Design the bulkhead behind a drone's battery hatch; one goes into each of 120 aircraft a year. Heights z are from the floor and x from the centre plane, in mm. The fuselage skin round it is 169 wide inside, from z = 134.5 to 285.5, with a 25 wide glass tape along the keel. A battery 110 wide slides through from z = 158 to 248, on a tray 100 wide and 3 thick. It may swell 3 mm a side; its lead bosses reach x = ±26, z = 258, and its handle x = ±10, z = 268. Two 3 mm guides at z = 170 to 173 reach in to x = ±57. Cables pass at x = 57 to 67, z = 200 to 219. Hatch rails end here at z = 265 to 269, outside x = ±59, and a 5 mm bolt enters at z = 281.3. Keels of the leg mount, at x = ±26 to 33, z = 143 to 148, push up with 510 N in a hard landing.

This is a flat ring with many slots, bonded to the skin all round. Laser-cut 3 mm birch plywood gives the slots in the same cut as the outline, and they locate the neighbours while the glue sets.

The window is 117 mm wide and reaches z = 252, so the battery has 3.5 mm at each side and 4 above. Steps in its top clear the lead bosses by 3 mm and the handle by 4. Side bays out to x = ±73 pass the cables. Slots to x = ±63 take the guides. Between the guides the battery has only 2 mm at each side, so one that has swollen by 3 would jam on them, by 1 mm a side. The guides' edges must be cut back from x = ±57 to ±58.3 before they are made; this frame's slots stay as they are.

The keel tenons fit mortises with 0.1 mm of play. If they took the whole 510 N, each would bear on 7 x 3 mm of plywood at 12 MPa; the skin's glue shares it. The tray closes the window's lower edge above them.

The bolt's hole is 5.4 mm. Only about 1.5 mm of plywood remains above it, so the bond to the roof must back that edge. A shallow notch clears the keel tape.

CAD program (CadQuery, mm):

```python
"""Hatch frame, drawn lying flat: y here is the height z from the floor, and z here runs through the plywood from its middle."""

import math
import cadquery as cq

HULL = ((-301, 27, 178, 232, 2.0), (-265, 41, 165, 245, 2.1), (-220, 55, 154, 259, 2.35), (-160, 70, 144, 273, 2.6), (-90, 81, 137, 282, 2.7), (-15, 86, 133, 287, 2.7), (70, 87, 131, 286, 2.7), (170, 85, 134, 277, 2.7),
        (280, 78, 143, 262, 2.7), (380, 68, 148, 249, 2.65), (480, 54, 153, 236, 2.55), (580, 39, 156, 224, 2.45), (670, 26, 159, 213, 2.3), (745, 18, 165, 209, 2.2), (806, 11, 178, 208, 2.1))
WALL = 1.5
DRAFT = 0.03
BOND = 0.15
CLEAR = 0.6
PLY = 3
PLAY = 0.1
TAPE = 0.3
TAPE_BED = 0.25
TAPE_W = 25
HATCH = ((-227, 229), (-11, 268))
FRAME_Y = {"nose": -229.5, "stop": -135, "hatch": -9, "bay": 61.5, "main": 97.5, "rear": 279, "deck": 472.5, "cone": 590}
RAIL_W = 5.5
PACK = (110, 112, 90)
TRAY_Z = 158
PACK_ROOM = 4
PACK_HANDLE = ((-52, 20), 20, 20)
GUIDE_X = (57, 62, 69)
GUIDE_Z = 173
CATCH_Z = 281.3
KEEL_TENON_X, KEEL_TENON_Z = (26, 33), {"stop": (149.3, 153.3), "hatch": (143, 148)}
SIDES = (1, -1)  # left, right


def outline(corners, radius=0):
    """A polygonal cutter through the plywood; a corner may carry a radius of its own."""
    body = cq.Workplane(origin=(0, 0, -PLY)).polyline([c[:2] for c in corners]).close().extrude(2 * PLY)
    for c in corners:
        if r := c[2] if len(c) > 2 else radius:
            body = body.edges(cq.selectors.NearestToPointSelector((c[0], c[1], 0))).fillet(r)
    return body


def rectangle(xs, ys):
    return (xs[0], ys[0]), (xs[1], ys[0]), (xs[1], ys[1]), (xs[0], ys[1])


def between(rows, x):
    """The two rows about x, and how far x lies from the first to the second."""
    k = min(max(sum(r[0] <= x for r in rows), 1), len(rows) - 1)
    return rows[k - 1], rows[k], (x - rows[k - 1][0]) / (rows[k][0] - rows[k - 1][0])


def smooth(rows, x):
    """The row at x, on a fair curve through the given rows."""
    a, b, t = between(rows, x)
    k, step = rows.index(a), b[0] - a[0]
    rate = lambda j, i: (rows[j + 1][i] - rows[j][i]) / (rows[j + 1][0] - rows[j][0])
    slope = lambda j, i: (rate(max(j - 1, 0), i) + rate(min(j, len(rows) - 2), i)) / 2
    return x, *((1 + 2 * t) * (1 - t) ** 2 * a[i] + t * (1 - t) ** 2 * step * slope(k, i) + t * t * (3 - 2 * t) * b[i] + t * t * (t - 1) * step * slope(k + 1, i) for i in range(1, len(a)))


def flank(row, side, inset=0):
    """One side of a full, rounded section, from its top to its bottom."""
    _, half, low, top, power = row
    half, high, points = half - inset, (top - low) / 2 - inset, []
    for k in range(13):
        s, c = math.sin(k * math.pi / 12), math.cos(k * math.pi / 12)
        r = (abs(s) ** power + abs(c) ** power) ** (-1 / power)
        points.append(cq.Vector(side * half * r * s, (low + top) / 2 + high * r * c, 0))
    ways = [cq.Vector(way * side, -DRAFT, 0) * (half * math.pi / 12) for way in (1, -1)]
    return cq.Edge.makeSpline(points, tangents=ways, parameters=list(range(len(points))), scale=False)


def hull_section(row, inset, thick):
    """The whole section as a plate, with z = 0 in its middle."""
    wire = cq.Wire.assembleEdges([flank(row, side, inset) for side in SIDES])
    return cq.Workplane().newObject([wire]).toPending().extrude(thick).translate((0, 0, -thick / 2))


def hull_width(y, z, inset=0):
    _, half, low, top, power = smooth(HULL, y)
    return (half - inset) * max(1 - abs((z - (low + top) / 2) / ((top - low) / 2 - inset)) ** power, 0) ** (1 / power)


def sill_z(ends, y):
    (y0, z0), (y1, z1) = ends
    return z0 + (z1 - z0) * (y - y0) / (y1 - y0)


def frame(name, windows, holes=()):
    """A bulkhead in (x, z), bonded to the skin all round."""
    rows = [smooth(HULL, FRAME_Y[name] + s * PLY / 2) for s in SIDES]
    row = (0, min(r[1] for r in rows), max(r[2] for r in rows), min(r[3] for r in rows), min(r[4] for r in rows))
    body = hull_section(row, WALL + BOND, PLY)
    for window in windows:
        body = body.cut(window)
    for x, z, d in holes:
        body = body.cut(cq.Workplane(origin=(x, z, -PLY)).circle(d / 2).extrude(2 * PLY))
    return body.cut(tape_notch(row))  # room for the seam tape


def tape_notch(row):
    edge = row[2]
    notch = outline(rectangle((-TAPE_W / 2 - 0.5, TAPE_W / 2 + 0.5), (edge - 8, edge + 8)))
    return notch.cut(hull_section(row, WALL + TAPE_BED + TAPE + 0.2, 2 * PLY))


def mortises(xs, top, high=PLY):
    """For a pair of tenons."""
    return [outline(rectangle((side * (xs[0] - PLAY), side * (xs[1] + PLAY)), (top - high - PLAY, top + PLAY))) for side in SIDES]


def rail_notches(name):
    ys = [FRAME_Y[name] + s * PLY / 2 for s in (-1, 1)]
    x = min(hull_width(y, sill_z(HATCH, y), WALL + CLEAR) for y in ys) - RAIL_W - PLAY
    return mortises((x, 100), sill_z(HATCH, ys[1]) + 0.05, 3.65)


def both_sides(corners, radius=0):
    """An outline that is symmetric about x = 0, from its corners on the left."""
    return outline([*corners, *((-c[0], *c[1:]) for c in reversed(corners))], radius)


def pack_window(notch):
    """The rear pack passes through it between the guides, with bays for the feeds at the sides and a notch on top."""
    x, top = PACK[0] / 2 + PACK_ROOM - 0.5, TRAY_Z + PACK[2] + PACK_ROOM
    guide = [(x, GUIDE_Z - PLY - PLAY, 0), (GUIDE_X[1] + 1, GUIDE_Z - PLY - PLAY, 0), (GUIDE_X[1] + 1, GUIDE_Z + PLAY, 0), (x, GUIDE_Z + PLAY, 0)]
    return both_sides([(50.1, TRAY_Z - PLY, 0), (50.1, TRAY_Z - 0.5, 0), (x, TRAY_Z - 0.5, 3), *guide, (x, 182, 2), (73, 192, 6), (73, 226, 6), (x, 236, 2), (x, top, 5), *notch])


def keel_mortises(name):
    low, top = KEEL_TENON_Z[name]
    return mortises(KEEL_TENON_X, top, top - low)


top = TRAY_Z + PACK[2]
notch = [(36, top + PACK_ROOM, 2), (32, top + 13, 3), (16, top + 13, 2), (13, top + PACK_HANDLE[2] + PACK_ROOM, 3)]  # for the pack's leads and handle

result = frame("hatch", [pack_window(notch), both_sides([(12, 141), (18, 149)], 2), *rail_notches("hatch"), *keel_mortises("hatch")], [(0, CATCH_Z, 5.4)])
```
